- Carries and insulates the two charging strips on the back of an indoor robot.
- Datum: the robot's axis at floor level, with +y to the back.
- It sits on the base cover, a cone of radius 313 at z = 80 that narrows by 3° upward. The cover has 5 mm wire holes at x = 0, z = 130 and 154.
- Each strip is 80 x 12 x 3 mm, lies level on one of those heights, and takes M3 countersunk screws at x = ±30. The strips' outer faces must lie flat at y = 318, where a pressed bumper ends.
- The strips charge a 25.9 V battery, behind a 10 A fuse. A wall dock presses on them several times a day.
- Yearly need: 300.

The part is a flat face on a conical back, in an insulator. At 300 a year I print it in ABS and save a mould. It must be a flame-retardant ABS, rated UL 94 V-0 at 3 mm or thinner: plain ABS burns on once lit, and a dirty or worn contact can get hot at up to 10 A while the robot charges with nobody by. It prints with the flat face on the bed: the hollow looks up and needs no support, and the face that carries the strips comes out flat.

The front plane lies at y = 315, so 3 mm strips end at 318. A face of 100 x 56 mm leaves 10 mm of plastic round the strips, and 12 mm stays between them. The back follows the cover with 0.15 mm for adhesive, so the block is bonded over its whole area and the dock's push goes straight into the cover.

It is 3.6 mm thick at its thinnest, the middle of the lower edge. At the screws it is 5.9 and 7.2 mm, enough for brass inserts 5 mm long. A 5 mm hole behind each strip continues the cover's wire hole. The front edges have a 0.5 mm chamfer.

The part in CadQuery (millimetres):

```python
"""Contact block. Insulates the dock contacts; its back is hollowed to the base cover."""

import math
import cadquery as cq

PLATE = 4.76
FORMED_WALL, FORMED_DRAFT = 3, 3
GLUE = 0.15
LEAD_IN = 0.5
BASE_R, BASE_LOW = 313, 80
CHASSIS_TOP = 40
STANDOFF_H = 139
DECK_Z = CHASSIS_TOP + STANDOFF_H
DECK_TOP = DECK_Z + PLATE
BASE_TOP = DECK_TOP + FORMED_WALL
CONTACT_BLOCK, CONTACT_Y, CONTACT_Z = (100, 56), 315, 142  # the contacts lie the bumper's stroke inside it
CONTACT_PITCH = 24
CONTACT_SCREW_X = 30
WIRE_HOLE = 5
INSERT_HOLE = {3: (4, 8), 4: (5, 10)}  # diameter and depth for heat-set inserts

# The drafted side of the base cover, with room for glue; its radius is taken at BASE_LOW
lean = math.tan(math.radians(FORMED_DRAFT))
base_r = BASE_R + GLUE * math.hypot(1, lean)
base_top = BASE_TOP + GLUE
base = (
    cq.Workplane("XZ")
    .polyline([
        (0, BASE_LOW),
        (base_r, BASE_LOW),
        (base_r - (base_top - BASE_LOW) * lean, base_top),
        (0, base_top),
    ])
    .close()
    .revolve(360, (0, 0, 0), (0, 1, 0))
)

# Sketches in (x, z) that are extruded toward the front
facing = cq.Workplane("XZ", origin=(0, CONTACT_Y, CONTACT_Z))

insert_d, insert_depth = INSERT_HOLE[3]
insert_holes = (
    facing.rarray(2 * CONTACT_SCREW_X, CONTACT_PITCH, 2, 2)
    .circle(insert_d / 2)
    .extrude(insert_depth)
)
wire_holes = (
    facing.rarray(1, CONTACT_PITCH, 1, 2)
    .circle(WIRE_HOLE / 2)
    .extrude(24)
)

block = (
    facing.rect(*CONTACT_BLOCK)
    .extrude(24)
    .edges("|Y")
    .fillet(8)
    .faces(">Y")
    .edges()
    .chamfer(LEAD_IN)
    .cut(base)
    .cut(insert_holes)
    .cut(wire_holes)
)

result = block
```
